A caster on a robotic mower swivels on this pin, and the pin also tells the mower when it is lifted: it must then drop 5 mm and take a 6 × 3 mm magnet away from a sensor.

Heights are from the underside of the caster's arm, a 3 mm stainless plate with a 10.2 mm hole, on which the pin stands for good. Two plain bushes of 12 mm bore guide it; their outer faces lie at 5.5 and 37.5 mm while the caster carries load. The sensor's face is at 46.5 mm. The ground is 99.5 mm below the datum. At worst one caster takes 67 N upward, 27 mm off the pin's axis, with 33 N sideways at the ground. Splashed with mud; 6,000 a year.

The pin is turned from 304. The free-cutting grade 303 would machine faster, but it welds badly, and this pin is welded to its arm. A 10 mm spigot, 3 mm long, fills the arm's hole and is welded flush from below.

Above it, an 18 mm collar sits on the plate and carries the lower bush's face at 5.5 mm. The journal is 11.95 mm across. A circlip groove begins at 42.5 mm, 5 mm above the upper bush, and that gap is the drop. The magnet is glued into a 3 mm deep pocket in the top, which ends at 45.5 mm, 1 mm below the sensor.

The spigot is the thinnest section. The two loads bend it with 3.3 and 1.8 N m, together 3.8 N m, which gives 3,800 / 98 = 39 MPa even without the collar's help.

The part in build123d (millimetres):

```python
"""Caster stem. z = 0 is its lower end, flush with the underside of the caster arm."""

import math
from build123d import *

DRAFT = 1
PIN_D = 12
CLIP_GROOVE = (11.5, 1.1)
PIN_R = PIN_D / 2 - 0.025
CARRIER_Z = (106, 131, 146)
CARRIER_COLLAR_Z = 136
STEM_DROP = 5
LIFT_MAGNET = (6, 3)
FORK_T = 3
FORK_Z = 99.5
STEM_HOLE = 10.2
UP, DOWN = Vector(0, 0, 1), Vector(0, 0, -1)


def tan(degrees):
    return math.tan(math.radians(degrees))


def peg(d, high, at=(0, 0, 0), way=UP, draft=DRAFT):
    """A boss or a cored hole: d across at its root, narrowing along its way."""
    plane = Plane(at, z_dir=way)
    return Solid.make_cone(d / 2, d / 2 - high * tan(draft), high, plane) if draft else Solid.make_cylinder(d / 2, high, plane)


def rod(d, long, at=(0, 0, 0), way=UP):
    return peg(d, long, at, way, 0)


def turned(*outline):
    """The solid that an outline of (radius, z) sweeps round z."""
    with BuildPart() as piece:
        with BuildSketch(Plane.XZ):
            Polygon(*outline, align=None)
        revolve(axis=Axis.Z)
    return piece.part


def pin_end(groove, end):
    """The outline of a pin from its circlip's groove (DIN 471) to its tip."""
    r, wide = CLIP_GROOVE[0] / 2, CLIP_GROOVE[1]
    return [(PIN_R, groove), (r, groove), (r, groove + wide), (PIN_R, groove + wide), (PIN_R, end - 0.5), (PIN_R - 0.5, end), (0, end)]


STEM_COLLAR_D, STEM_COLLAR, STEM_GROOVE = 18, CARRIER_Z[0] - 1 - FORK_Z, CARRIER_COLLAR_Z + 1 + STEM_DROP - FORK_Z
STEM_TOP = STEM_GROOVE + 3

spigot, collar = STEM_HOLE / 2 - 0.1, STEM_COLLAR_D / 2
with BuildPart() as stem:
    add(turned((0, 0), (spigot - 0.5, 0), (spigot, 0.5), (spigot, FORK_T), (collar, FORK_T), (collar, STEM_COLLAR), (PIN_R, STEM_COLLAR), *pin_end(STEM_GROOVE, STEM_TOP)))
    add(rod(LIFT_MAGNET[0] + 0.1, LIFT_MAGNET[1], (0, 0, STEM_TOP), DOWN), mode=Mode.SUBTRACT)

result = stem.part
```
